- Backbone of a wheeled bedside machine: it joins a lifting column, four castor legs and a floor lock.
- Datum: column axis on the floor; x rearward, y left, z up.
- Column foot on top at z 122, with M8 bolts at (±55, ±35). Ballast below hangs on M8 bolts at (±50, 0). An 8 mm seat plate, 170 × 160, is welded under the top there; it backs the column's bolts and holds the ballast bolts' threads.
- Legs 105 wide butt against the sides at y ±97, centred on x −475 and 149.
- A nose piece closes the front, from x −555 at the top to −588 at z 30. A rear plate stands at x 224.
- Two 4 mm lock levers, y 49 to 53 each side, swing up through the top between x 98 and the rear.
- Lock pins with heads up to 18 mm enter from the left at (x, z) 135, 59; −485, 59; −120, 46; −380, 46.
- A lock plate 38 wide crosses both sides near x 153, rising to z 49.
- Moment from the column: 800 N m. Floor clearance 30 mm.
- 120 a year, indoors, wiped with disinfectant.

The legs, nose and lock all meet one long body that must stay open below, so I fold a channel from 4 mm S235: 194 mm wide, 92 mm deep, inside radius 4 mm. One laser-cut blank carries every opening, and mild steel welds easily to the legs.

The weakest section is at x 135. There the pin hole in the left side runs 2.7 mm into the notch below it, and the lever slots cut the top. If all of the column's 800 N m reached it, about 7,500 mm³ would give 107 MPa, under half of the 235 MPa at which S235 yields. Ahead of the column, at the pin hole at x −120, about 14,100 mm³ gives 57 MPa.

- The sides run on to x −588 at the bottom, to meet the sloping nose.
- Slots 5.5 mm wide let the lock levers through with 0.75 mm each side.
- Four 20 mm holes in the left side only pass the pins and their heads.
- Notches 48 mm wide, up to z 52, clear the moving lock plate by 3 mm above.
- Bolt holes are 9 mm for M8.

It is powder-coated after welding. At 812 mm it is too long to tumble, so its edges are broken by hand first.

The model, in build123d:

```python
"""Spine."""

from math import cos, radians, sin
from build123d import *

X, Y, Z = Vector(1, 0, 0), Vector(0, 1, 0), Vector(0, 0, 1)
ADD = Mode.ADD
CUT = Mode.SUBTRACT
SIDES = (-1, 1)  # the patient's right and left
CLEAR = {3: 3.4, 4: 4.5, 5: 5.5, 6: 6.6, 8: 9, 10: 11}


def polar(radius, angle, about=(0, 0)):
    return about[0] + radius * cos(radians(angle)), about[1] + radius * sin(radians(angle))


def mirrored(x, y):
    return [(a * x, b * y) for a in SIDES for b in SIDES]


SPINE_FRONT, SPINE_REAR, SPINE_HALF, SPINE_T = -555, 228, 97, 4
BASE_LOW, SPINE_TOP = 30, 122
NOSE_KNEE = -588
SEAT_BOLTS = mirrored(55, 35)
BALLAST_BOLTS = [(s * 50, 0) for s in SIDES]
LOCK_PIVOT = (115, 72)
FRONT_PIVOT = -505
LOCK_SWING = 70
PAST_CENTRE = 12
LEVER_Y, LEVER_T, LEVER_NOSE = 49, 4, 17
ROLLER = polar(24, LOCK_SWING - 90 - PAST_CENTRE)
FOOT_HINGES = (-120, -380)
FOOT_HINGE_Z = 46
FLOOR_FEET = ((153, 145), (-600, 63))
FOOT_BEAM = 40
PIN_PORT = 20


def at(point, way=Z, x=None):
    """A place whose z points along way."""
    return Location(Plane(point, x_dir=x, z_dir=way))


def figure(*corners):
    """A polygon; a corner's third number rounds it, or chamfers it if negative."""
    with BuildSketch() as sketch:
        Polygon(*[c[:2] for c in corners], align=None)
        for x, y, size in (c for c in corners if len(c) > 2 and c[2]):
            corner = sketch.vertices().sort_by_distance((x, y, 0))[0]
            fillet(corner, size) if size > 0 else chamfer(corner, -size)
    return sketch.sketch


def oblong(x0, y0, x1, y1, r=0):
    return figure((x0, y0, r), (x1, y0, r), (x1, y1, r), (x0, y1, r))


def centred(w, h, r=0, about=(0, 0)):
    return oblong(about[0] - w / 2, about[1] - h / 2, about[0] + w / 2, about[1] + h / 2, r)


def upward(sketch, z0, z1, mode=ADD):
    """Extrudes an x-y sketch."""
    extrude(Plane.XY.offset(z0) * sketch, abs(z1 - z0), dir=Z * (z1 - z0), mode=mode)


def across(sketch, y0, y1, mode=ADD):
    """Extrudes an x-z sketch."""
    extrude(Plane.XZ.offset(-y0) * sketch, abs(y1 - y0), dir=Y * (y1 - y0), mode=mode)


def along(sketch, x0, x1, mode=ADD):
    """Extrudes a y-z sketch."""
    extrude(Plane.YZ.offset(x0) * sketch, abs(x1 - x0), dir=X * (x1 - x0), mode=mode)


def drill(points, way, d, depth, mode=CUT):
    with Locations(*[at(p, way) for p in points]):
        Cylinder(d / 2, depth, align=(Align.CENTER, Align.CENTER, Align.MIN), mode=mode)


def on_z(points, z):
    return [(x, y, z) for x, y in points]


def on_y(points, y, about=(0, 0)):
    return [(about[0] + x, y, about[1] + z) for x, z in points]


def channel(half, top, bottom, t, r=None):
    """The section of a folded U whose web lies at top."""
    r, inside = r or t, top + (t if bottom > top else -t)
    return figure((-half, bottom), (-half, top, r + t), (half, top, r + t), (half, bottom), (half - t, bottom), (half - t, inside, r), (t - half, inside, r), (t - half, bottom))


rear, bend = SPINE_REAR - SPINE_T, SPINE_TOP - 2 * SPINE_T
with BuildPart() as part:
    along(channel(SPINE_HALF, SPINE_TOP, BASE_LOW, SPINE_T), SPINE_FRONT, rear)
    for s in SIDES:
        across(figure((SPINE_FRONT, BASE_LOW), (SPINE_FRONT, bend - 4), (SPINE_FRONT - 3.6, bend - 4), (NOSE_KNEE, BASE_LOW)), s * SPINE_HALF, s * (SPINE_HALF - SPINE_T))
        upward(oblong(LOCK_PIVOT[0] - LEVER_NOSE, s * (LEVER_Y - 0.75), rear, s * (LEVER_Y + LEVER_T + 0.75)), bend, SPINE_TOP, CUT)
    across(centred(FOOT_BEAM + 8, 44, 4, (FLOOR_FEET[0][0], BASE_LOW)), -SPINE_HALF, SPINE_HALF, CUT)  # into the rear legs
    pins = [(x + ROLLER[0], LOCK_PIVOT[1] + ROLLER[1]) for x in (LOCK_PIVOT[0], FRONT_PIVOT)] + [(x, FOOT_HINGE_Z) for x in FOOT_HINGES]
    drill(on_y(pins, SPINE_HALF), -Y, PIN_PORT, SPINE_T)  # the floor lock's long pins go in here
    drill(on_z(SEAT_BOLTS, SPINE_TOP), -Z, CLEAR[8], SPINE_T)
    drill(on_z(BALLAST_BOLTS, SPINE_TOP), -Z, CLEAR[8], SPINE_T)

result = part.part
```
